- Closes the rear end of a level steel tube on a wheelchair footrest, and is the soft stop when the footrest swings in against the chair's post.
- Datum: centre of the tube's end face. Tube 22 mm outside, 19.4 mm bore, straight for 29 mm inward.
- Post: upright, 22 mm diameter, centre 18.8 mm beyond the end face and 3.5 mm to one side.
- With the footrest latched, it must press on the post and take up 0.4 mm of play in the hinge, so that nothing rattles.
- Pushed in by hand tool at the end of assembly; must not work out.
- Rain, salt and dirt; keeps them out of this end.
- Quantity: 30,000 a year.

A part that must seal, grip and give calls for a rubbery material, so it is injection moulded in TPE.

The post's nearest face is 7.8 mm from the tube's end. The head stands 8.8 mm high at its slightly crowned centre. With the post 3.5 mm to one side, the overlap is about 0.9 mm, more than the 0.4 mm of hinge play. The head is a low cone, 24 mm across at a 1.5 mm rim that covers the tube's cut edge.

The shank is 17.5 mm across and 19 mm long, inside the 29 mm of straight bore. Four barbs of 20 mm diameter are squeezed by 0.6 mm in the bore. Each slopes on the side that enters first and is steep behind, so it goes in more easily than it comes out.

A core hollows the shank to a 1.8 mm wall and runs on into the head. That keeps the head from being a solid lump and lets the barbs flex.

The part in CadQuery (millimetres):

```python
"""End plug. z = 0 on the tube's end; the hollow shank points to -z, and its barbed ribs grip the bore."""

import math

import cadquery as cq

TUBE_D = 22
TUBE_WALL = 1.3  # leaves a bore of 19.4
PLUG_D, PLUG_RIM, PLUG_H, PLUG_TOP, PLUG_CROWN = 24, 1.5, 8.5, 14.5, 0.3
PLUG_SHANK_D, PLUG_SHANK_L, PLUG_WALL = 17.5, 19, 1.8
PLUG_RIBS, PLUG_RIB_PITCH, PLUG_GRIP, PLUG_DRAFT = 4, 4.1, 0.6, 0.1
TUBE_R = TUBE_D / 2


def outline(corners):
    points = [cq.Vector(*c[:2]) for c in corners]
    sketch = cq.Workplane("XZ").moveTo(points[0].x, points[0].y)
    for i in range(1, len(corners)):
        point = points[i]
        if len(corners[i]) == 2:
            sketch = sketch.lineTo(point.x, point.y)
            continue
        radius = corners[i][2]
        back = (points[i - 1] - point).normalized()
        ahead = (points[(i + 1) % len(points)] - point).normalized()
        half = back.getAngle(ahead) / 2
        setback = radius / math.tan(half)
        start, end = point + back * setback, point + ahead * setback
        middle = point + (back + ahead).normalized() * (radius / math.sin(half) - radius)
        sketch = sketch.lineTo(start.x, start.y).threePointArc((middle.x, middle.y), (end.x, end.y))
    return sketch.close()


grip, shank = TUBE_R - TUBE_WALL + PLUG_GRIP / 2, PLUG_SHANK_D / 2
core, roof = shank - PLUG_WALL, PLUG_H - 2.5
rib = [(shank, -1.5, 0.6), (grip, 0), (grip, 0.8), (shank, 0.9, 0.5)]
ribs = [(r, z - i * PLUG_RIB_PITCH, *radius) for i in range(PLUG_RIBS, 0, -1) for r, z, *radius in rib]
plug = outline([(0, PLUG_H + PLUG_CROWN), (0, roof), (core - 0.4, roof, 2), (core, -PLUG_SHANK_L),
                (shank, PLUG_DRAFT - PLUG_SHANK_L), *ribs, (shank, -PLUG_DRAFT / 4, 0.5), (PLUG_D / 2, PLUG_DRAFT),
                (PLUG_D / 2, PLUG_RIM), (PLUG_D / 2 - 0.5, PLUG_RIM + PLUG_DRAFT, 0.5), (PLUG_TOP / 2, PLUG_H, 1)])

result = plug.revolve(360, (0, 0, 0), (0, 1, 0))
```
